A gear pair in a truck power take-off needs a steady small jet of oil, roughly 2 litres a minute from a 17 bar supply. This fitting meters it and aims it.

It screws into a 3/4-16 SAE J1926 port, sealed by a 16.4 x 2.2 O-ring in the port's cone, which is 2.5 mm deep. The port is threaded for 26 mm below its seat, and the gear teeth lie 59 mm below the seat, straight ahead. The seat is 30 mm across. A hexagon plug, 26 mm over its corners, sits in the next port 31 mm away.

The supply arrives through an elbow with an M10x1 taper stud, 7 mm long. Expect vibration, road spray outside and oil at 100 °C. We need 3,000 a year.

A 1 mm hole passes about 0.7 × 0.785 mm² × 63 m/s = 2 litres a minute at 17 bar, so that's the orifice. It lies on the axis and points straight at the teeth.

The body is turned from free-cutting steel 11SMnPb30, which drills cleanly at this size, and zinc plated against spray. The hexagon is 22.2 across flats and 8 high. Its corners reach 12.8 mm from the axis, so it clears the next plug.

Below it, a 16.6 mm neck takes the O-ring over the depth of the port's cone. The 3/4-16 thread then runs to 12 mm below the seat.

The elbow's M10x1 thread enters from the top, 10 deep for a 7 mm stud. Its tap drill stops about 4 mm short of the far end. The orifice is therefore only that long, which keeps the small drill's work short.

The model, in FreeCAD:

```python
"""Orifice fitting."""

import math

import FreeCAD as App
import Part
from FreeCAD import Vector

M10_FINE = (10, 1)
NPT_1_8 = (10.3, 0.94)
UNF_3_4 = (19.05, 1.588)
PORT_SEAL = (20.65, 2.5, 15)
PORT_HEX = 22.2
PORT_HEAD = 8
PORT_L, ORIFICE_D, ELBOW_TAP = 12, 1, 10


def turned(points):
    """A solid of revolution about Z from (radius, z) corners."""
    corners = [Vector(r, 0, z) for r, z in points]
    profile = Part.Face(Part.makePolygon(corners + corners[:1]))
    return profile.revolve(Vector(0, 0, 0), Vector(0, 0, 1), 360)


def drilled(d, depth):
    """A blind hole from z = 0 downward, with the drill's point."""
    return turned([(0, 0), (d / 2, 0), (d / 2, -depth), (0, -depth - 0.3 * d)])


def tapped(thread, depth, spare=3):
    """A blind tapped hole: the tap drill goes so many pitches deeper."""
    d, pitch = thread
    hole = Part.makeCylinder(d / 2, depth, Vector(0, 0, -depth))
    return hole.fuse(drilled(tap_drill(thread), depth + spare * pitch))


def tap_drill(thread):
    d = 8.7 if thread == NPT_1_8 else thread[0] - thread[1]
    return round(d * 4) / 4 if d > 13 else round(d + 0.01, 1)


def hexagon(across, start, length):
    """A hexagon with its corners turned off at both ends."""
    r = across / 2
    blank = turned([
        (0, start),
        (r - 0.2, start),
        (1.2 * r, start + 0.14 * r),
        (1.2 * r, start + length - 0.14 * r),
        (r - 0.2, start + length),
        (0, start + length),
    ])
    corner_r = r / math.cos(math.pi / 6)
    corners = [
        Vector(
            corner_r * math.cos(i * math.pi / 3),
            corner_r * math.sin(i * math.pi / 3),
            start,
        )
        for i in range(6)
    ]
    outline = Part.Face(Part.makePolygon(corners + corners[:1]))
    return outline.extrude(Vector(0, 0, length)).common(blank)


PORT_STUD = [
    (8.3, 0),
    (8.3, -PORT_SEAL[1]),
    (UNF_3_4[0] / 2, -PORT_SEAL[1]),
    (UNF_3_4[0] / 2, -PORT_L + 1.2),
    (UNF_3_4[0] / 2 - 1.2, -PORT_L),
]  # SAE J1926, size 8


def make_port_plug():
    stud = turned([(0, 0), *PORT_STUD, (0, -PORT_L)])
    return hexagon(PORT_HEX, 0, PORT_HEAD).fuse(stud)


orifice = Part.makeCylinder(ORIFICE_D / 2, PORT_L + PORT_HEAD, Vector(0, 0, -PORT_L))
part = (
    make_port_plug()
    .cut(tapped(M10_FINE, ELBOW_TAP).translated(Vector(0, 0, PORT_HEAD)))
    .cut(orifice)
    .removeSplitter()
)

result = part
Part.show(result)
```
